This link carries the wrist of a six-axis robot with 6 kg payload; 1,200 a year. Distances are from the wrist's centre. At 458 mm behind it, the link bolts to a 104 mm steel flange with a 46 mm spigot, twelve M5 threads and a 4 mm dowel on a 92 mm circle. The joint turns inside a fixed collar with a 106 mm bore, which reaches 13 mm forward of the joint face. In front it straddles a wrist 74 mm wide that bends ±135° and sweeps back 85 mm. On each side a bearing cartridge with a 48 mm pilot seats 46 mm from the middle plane, on six M4 screws on a 57 mm circle. Two motors, 60 mm square and 84 mm long, lie across the link 150 and 250 mm behind. Each is held by a plate on four M4 screws, 84 mm apart along the link and 22 mm across, and drives a belt outside one of the 46 mm planes, under a removable cover. Leads enter through the spigot; they need two M4 tie mounts and an M4 earth screw. To zero the bend, a 4 mm pin passes through the cheek on the 250 mm motor's belt side into the wrist, 37.5 mm behind the centre. Allow 412 N·m of bending, the peak of the elbow's drive.

A hollow link with room for two motors, made 1,200 times a year and carried at arm's length, calls for an aluminium casting. I sand-cast A356, parted between the cheeks, with one core for neck, motor room, belt pockets and fork.

The fork is 78 mm wide, which leaves 2 mm on each side of the wrist. Its throat lies 96 mm back, 11 mm clear of the sweep. Windows through the 8 mm webs let the motors in. The belt pockets are milled down to the 46 mm planes, and the cover faces lie at 56 mm.

The neck is a tube of about 78 mm with a 67 mm bore. Its modulus of 21 cm³ turns 412 N·m into 20 MPa. The root flange is 9 mm thick and machined all round, and the twelve screw heads fit between its rim and the neck. The cartridge seats are bored to H7.

The part in CadQuery (millimetres):

```python
"""Forearm."""

import math
import cadquery as cq

FOREARM_LENGTH = 640
DRAFT = 1.5
NEAR, FAR = cq.Plane.named("XZ"), cq.Plane((0, 0, 0), (1, 0, 0), (0, 1, 0))
REAR = cq.Plane((0, 0, 0), (0, 1, 0), (-1, 0, 0))
M4_PITCH, M4_CORE, M5_CLEAR = 0.7, 3.3, 5.5
LEAD_IN = 0.5


def polar(radius, angle):
    return radius * math.cos(math.radians(angle)), radius * math.sin(math.radians(angle))


def ring(pcd, count, start=0):
    return [polar(pcd / 2, start + 360 * k / count) for k in range(count)]


def grid(us, vs):
    return [(u, v) for u in us for v in vs]


def oblong(u0, u1, half_width, r0, r1):
    """A rectangle from u0 to u1, with corner radius r0 at u0 and r1 at u1."""
    return (
        cq.Sketch()
        .push([((u0 + u1) / 2, 0)])
        .rect(u1 - u0, 2 * half_width)
        .reset()
        .vertices("<X")
        .fillet(r0)
        .reset()
        .vertices(">X")
        .fillet(r1)
    )


def turned(*profile):
    """A profile of (radius, level) revolved about Z."""
    return cq.Workplane("XZ").polyline(profile).close().revolve(360, (0, 0, 0), (0, 1, 0))


def seat(d, depth):
    """A fit is H7 and has a lead-in."""
    r = d / 2
    return turned((0, 0), (0, -depth), (r, -depth), (r, -LEAD_IN), (r + LEAD_IN, 0))


def placed(tool, plane, level, points=((0, 0),)):
    """The tool at each place, looking out of the piece."""
    return (
        cq.Workplane(plane)
        .workplane(offset=level)
        .pushPoints(points)
        .eachpoint(lambda loc: tool.val().moved(loc), True)
    )


RIM_WAY = 19.3  # what the cutter clears round a rim
STOCK = 3  # left on the back of the root flange for machining
WRIST_ZERO_PIN = 4
ZERO_5 = 37.5


def around(centres, pattern):
    return [(u + du, v + dv) for u, v in centres for du, dv in pattern]


ROLL_FACE = 182
ROLL_BORE = 37
ROOT_R = 52
COVER_REAR, CHEEK_R, CHEEK_IN, CHEEK_OUT, THROAT = -277, 45, 39, 56, 96
ROOT_X, ROOT_T, NECK_R = ROLL_FACE - FOREARM_LENGTH, 9, 40
WEB, WEB_T, POCKET_R = 46, 8, 34  # floor, its thickness and half height of the belt pockets
BELT_5, BELT_6 = 150, 250  # centre distances of the belts 400-5M and 600-5M
PLATE_SLOTS = grid((-42, 42), (-11, 11))
SIDE_COVER_HOLES = grid((-192, -74), (-39.5, 39.5)) + [(COVER_REAR - 39.5, 0), (39.5, 0)]
CARTRIDGE_HOLES = ring(57, 6, 30)
FOREARM_EARTH = (-208, 12)
NEAR_TIE, FAR_TIE = (-295, 2), (-193, -22)

# Cast body, widest at the parting plane
beam = (
    cq.Workplane("XZ")
    .center(COVER_REAR / 2, 0)
    .slot2D(-COVER_REAR + 2 * (CHEEK_R + 1.5), 2 * (CHEEK_R + 1.5))
    .extrude(CHEEK_OUT, both=True, taper=DRAFT)
)

flange_back = ROOT_X + ROOT_T + STOCK
neck_profile = (
    cq.Sketch()
    .polygon([
        (ROOT_X, 0),
        (COVER_REAR + 5, 0),
        (COVER_REAR + 5, NECK_R + 1),
        (flange_back, NECK_R - 1),
        (flange_back, ROOT_R),
        (ROOT_X, ROOT_R),
        (ROOT_X, 0),
    ])
    .vertices(cq.selectors.NearestToPointSelector((flange_back, NECK_R - 1, 0)))
    .fillet(2)
)
neck = cq.Workplane("XY").placeSketch(neck_profile).revolve(360, (0, 0, 0), (1, 0, 0))

rib = (
    cq.Workplane("XZ")
    .placeSketch(oblong(ROOT_X + 3, COVER_REAR - 10, 7, 4.5, 4.5))
    .extrude(NECK_R + 4, both=True, taper=DRAFT)
    .faces("<Y or >Y")
    .edges()
    .fillet(3)
)

# The neck runs into the rounded end of the beam with a fillet
seam = cq.selectors.BoxSelector(
    (COVER_REAR - CHEEK_R - 5, -CHEEK_R, -CHEEK_R),
    (COVER_REAR - 10, CHEEK_R, CHEEK_R),
    boundingbox=True,
)
forearm = beam.union(neck).edges(seam).fillet(5).union(rib)

# The bore of the neck, the motor room and the fork gap
neck_bore = (
    cq.Workplane("YZ")
    .workplane(offset=ROOT_X + 14)
    .circle(NECK_R - 6.5)
    .extrude(COVER_REAR - 10 - (ROOT_X + 14))
)
mouth = cq.Workplane("YZ").workplane(offset=ROOT_X).circle(ROLL_BORE / 2).extrude(COVER_REAR - ROOT_X)
room = (
    cq.Workplane("XZ")
    .placeSketch(oblong(COVER_REAR - 39, -THROAT - 6, 40, 38, 6))
    .extrude(WEB - WEB_T, both=True)
)
fork_gap = cq.Workplane("XY").placeSketch(oblong(-THROAT, 75, CHEEK_IN, 10, 10)).extrude(65, both=True)
forearm = forearm.cut(neck_bore).cut(mouth).cut(room).cut(fork_gap)

# A window at both ends of each motor
for plane, span, rear, r in (
    (FAR, BELT_5, 34, 9),
    (NEAR, BELT_5, 50, 9),
    (NEAR, BELT_6, 34, 9),
    (FAR, BELT_6, 57, 30),
):
    window = cq.Workplane(plane).placeSketch(oblong(-span - rear, 34 - span, 31.5, r, 9)).extrude(WEB + 2)
    forearm = forearm.cut(window)

# Cheeks: belt pocket, cartridge seat and M4 screws
cover_tap = turned(
    (0, 0),
    (0, -10 - 2 * M4_PITCH - 0.3 * M4_CORE),
    (M4_CORE / 2, -10 - 2 * M4_PITCH),
    (M4_CORE / 2, -10),
    (2, -10),
    (2, 0),
)
for plane, span, mounts in (
    (FAR, BELT_5, [FOREARM_EARTH, FAR_TIE]),
    (NEAR, BELT_6, [NEAR_TIE]),
):
    belt_pocket = (
        cq.Workplane(plane)
        .workplane(offset=WEB)
        .center(COVER_REAR / 2, 0)
        .slot2D(-COVER_REAR + 2 * POCKET_R, 2 * POCKET_R)
        .extrude(CHEEK_OUT - WEB)
    )
    web_screws = (
        cq.Workplane(plane)
        .workplane(offset=WEB)
        .pushPoints(CARTRIDGE_HOLES + around([(-span, 0)], PLATE_SLOTS) + mounts)
        .circle(2)
        .extrude(-(WEB_T + 2))
    )
    forearm = (
        forearm.cut(belt_pocket)
        .cut(web_screws)
        .cut(placed(cover_tap, plane, CHEEK_OUT, SIDE_COVER_HOLES))
        .cut(placed(seat(48, 8), plane, WEB))
    )

zero_pin_hole = (
    cq.Workplane(NEAR)
    .workplane(offset=WEB)
    .pushPoints([(-ZERO_5, 0)])
    .circle(WRIST_ZERO_PIN / 2)
    .extrude(-(WEB - CHEEK_IN + 2))
)
forearm = forearm.cut(zero_pin_hole)

# Root flange
screw_seat = (
    cq.Workplane("YZ")
    .workplane(offset=ROOT_X + ROOT_T)
    .circle(NECK_R + RIM_WAY)
    .circle(NECK_R)
    .extrude(6)
)
root_screw_holes = (
    cq.Workplane("YZ")
    .workplane(offset=ROOT_X)
    .pushPoints(ring(92, 12, 15))
    .circle(M5_CLEAR / 2)
    .extrude(ROOT_T + 1)
)
dowel_hole = turned((0, 0), (0, -6 - 0.6 * 2), (2, -6), (2, 0))
forearm = (
    forearm.cut(screw_seat)
    .cut(placed(seat(46, 4), REAR, -ROOT_X))  # pilot of the roll shaft
    .cut(root_screw_holes)
    .cut(placed(dowel_hole, REAR, -ROOT_X, [(0, -46)]))
)

result = forearm
```
